Each foot of a heavy walking robot hangs on a free ball joint, so that it lies flat on rubble. We need the ball and its shank: six, one per leg.

Datum is the ball's centre. The socket is bronze, bored 75.1 mm and greased. The underside of the leg's steel bridge is 88 mm above; it is 40 mm thick, 60 mm wide and tapped M30 × 2 right through. A steel cap over the ball has a mouth 72.7 mm across, 10 mm above the centre. The foot must tilt 45° every way without touching the shank.

The worst load comes with the leg leaning 38°: 22 kN straight up through the foot, and 9.2 kN sideways at right angles to the lean. It repeats with every step, in dust and grit. The joint must not work loose.

The neck decides this part. It must be slim for the 45° tilt, yet carry bending at every step. Across the shank act 22 × sin 38° = 13.5 kN and 9.2 kN, together 16.4 kN. With a 32 mm neck, 43.5 mm above the ball's centre, that gives 16,400 × 43.5 / 3,217 = 222 MPa, and an estimated 270 MPa in the radii at its ends.

That calls for 42CrMo4, quenched and tempered, turned from bar. Generous radii keep the notches mild: 5 mm into the ball and 25 mm into the collar.

The 60 mm collar, 22 mm high, spreads the bending over the full width of the bridge. Two milled flats, 55 mm apart, let a spanner put 900 N m on it, which clamps with roughly 150 kN. A 27 mm groove between collar and thread lets the thread finish and the collar seat flat. The ball's underside has a small flat that holds grease.

The model, in OpenSCAD:

```openscad
/* Ball stud. A tibia that leans 38 degrees under 22 kN, with 9.2 kN across the foot, puts 270 MPa of bending into the neck's radii; the steel endures 400.
The collar is tightened by its flats to 900 N m, and then stays shut on the bridge. */

$fn = 128;
eps = 0.01;

BRIDGE_Z = 150;
FOOT_H = 54;
SOLE_T = 8;
BALL_D = 75;
NECK_D = 32;
NECK_BLEND = 5;
NECK_FLARE = 25;
COLLAR_D = 60;
COLLAR_H = 22;
COLLAR_FLATS = 55;
STUD_D = 30;
STUD_L = 36;
BALL_Z = SOLE_T + FOOT_H;

STUD_TOP = BRIDGE_Z - BALL_Z;
STUD_RELIEF = [27, 4];
BALL_FLAT = 1 - BALL_D / 2;  // a flat that holds grease
BALL_FLAT_R = sqrt(pow(BALL_D / 2, 2) - pow(BALL_FLAT, 2));
BLEND_Z = sqrt(pow(BALL_D / 2 + NECK_BLEND, 2) - pow(NECK_D / 2 + NECK_BLEND, 2));  // where the neck's straight part begins and ends
FLARE_Z = STUD_TOP - COLLAR_H - sqrt(pow(NECK_FLARE, 2) - pow(NECK_FLARE - (COLLAR_D - NECK_D) / 2, 2));

groove = STUD_RELIEF[0];
width = STUD_RELIEF[1];
neck = NECK_D / 2;
collar = COLLAR_D / 2;

// The points of an arc from angle a to angle b, without its first.
function arc(centre, r, a, b) =
    let (n = ceil(abs(b - a) * $fn / 360))
    [for (i = [1 : n]) let (t = a + (b - a) * i / n) centre + r * [cos(t), sin(t)]];

module profile() {
    blend = atan2(BLEND_Z, neck + NECK_BLEND);
    flare = acos((neck + NECK_FLARE - collar) / NECK_FLARE);
    polygon(concat(
        [[0, BALL_FLAT], [BALL_FLAT_R, BALL_FLAT]],
        arc([0, 0], BALL_D / 2, atan2(BALL_FLAT, BALL_FLAT_R), blend),
        arc([neck + NECK_BLEND, BLEND_Z], NECK_BLEND, 180 + blend, 180),
        [[neck, FLARE_Z]],
        arc([neck + NECK_FLARE, FLARE_Z], NECK_FLARE, 180, 180 - flare),
        [
            [collar, STUD_TOP],
            [groove / 2, STUD_TOP],
            [groove / 2, STUD_TOP + width],
            [STUD_D / 2, STUD_TOP + width],
            [STUD_D / 2, STUD_TOP + STUD_L - 2],
            [STUD_D / 2 - 2, STUD_TOP + STUD_L],
            [0, STUD_TOP + STUD_L]
        ]
    ));
}

difference() {
    rotate_extrude() profile();
    for (side = [1, -1])
        translate([0, side * (COLLAR_FLATS + COLLAR_D) / 2, STUD_TOP - (COLLAR_H + 4) / 2 + eps / 2])
            cube([COLLAR_D, COLLAR_D, COLLAR_H + 4 + eps], center = true);
}
```
